Inside a vacuum cup's moulded silicone body, a stiff plate has to pass the pull to four screws. Take the washers' plane as zero, with up towards the holder.

The washers, 11 mm across, support the plate from below on a 40 mm circle. Spacers of 8.5 mm pass up through it and carry all the screw preload. Air leaves along the axis to a 12 mm hose. The holder's spigot, 20 mm across, ends at +7 and must not touch the plate. The body is 140 mm across here and must stay on even if its bond fails.

Loads are 1,500 N downwards, spread over a 178 mm circle, and 1,000 N downwards from a seal on a 56 mm circle. Service runs from -30 to 200 °C. The mould locates the plate by its holes and shuts on both faces. Keep it under 300 g; yearly need, 3,000.

The spigot ends at +7, so a plate 6 thick leaves 1 clear. In steel at 124 across it would weigh about 500 g; in 6061-T6 it weighs 172 g.

The weakest line runs through two bolt holes, where 67.6 mm of width is left. The moment there is 24.8 N m and the modulus 406 mm³, so the mean stress is 61 MPa against a yield of about 240. Long service at 200 °C lowers that yield, so a hot load test is needed.

The 124 diameter leaves 8 mm of silicone round the edge. Eight 13 holes on an 80 circle let the silicone lock through if the bond fails.

Outline and keying holes are laser-cut from 6.35 stock. Both faces are then milled, because the mould shuts on them, and the 13 port and 8.7 bolt holes are drilled in one set-up to locate the plate. Edges get 0.5 chamfers to spare the silicone. The bolt holes get 0.3, on the washer side only, which keeps the seat wide.

The model, in CadQuery:

```python
"""Insert plate. The plate that takes the pull to the screws; its underside, their seat, is z = 0."""

import cadquery as cq

BOLTS = 4
BOLT_CIRCLE_D = 40
BOLT_HOLE_D = 8.7
PORT_D = 13
PLATE_D = 124
PLATE_T = 6  # faced on both sides, since the mould's pins shut on it
PLATE_CHAMFER = 0.5  # leaves no edge to cut the silicone
SEAT_CHAMFER = 0.3  # leads in the mould's pins and the spacers, and leaves the seat wide
KEY_HOLE_D = 13  # the silicone locks through these
KEY_CIRCLE_D = 80
KEY_HOLES = 8

plate = (
    cq.Workplane("XY")
    .circle(PLATE_D / 2)
    .extrude(PLATE_T)
    .faces(">Z")
    .workplane(origin=(0, 0, 0))
    .hole(PORT_D)
    .polarArray(KEY_CIRCLE_D / 2, 0, 360, KEY_HOLES)
    .hole(KEY_HOLE_D)
    .edges("%CIRCLE")
    .chamfer(PLATE_CHAMFER)
)

# Bolt holes, led in from the seat only: a covered chamfer would mould a feather edge in the screw's way
plate = (
    plate.faces("<Z")
    .workplane(origin=(0, 0, 0))
    .polarArray(BOLT_CIRCLE_D / 2, 0, 360, BOLTS)
    .cskHole(BOLT_HOLE_D, BOLT_HOLE_D + 2 * SEAT_CHAMFER, 90)
)

result = plate
```
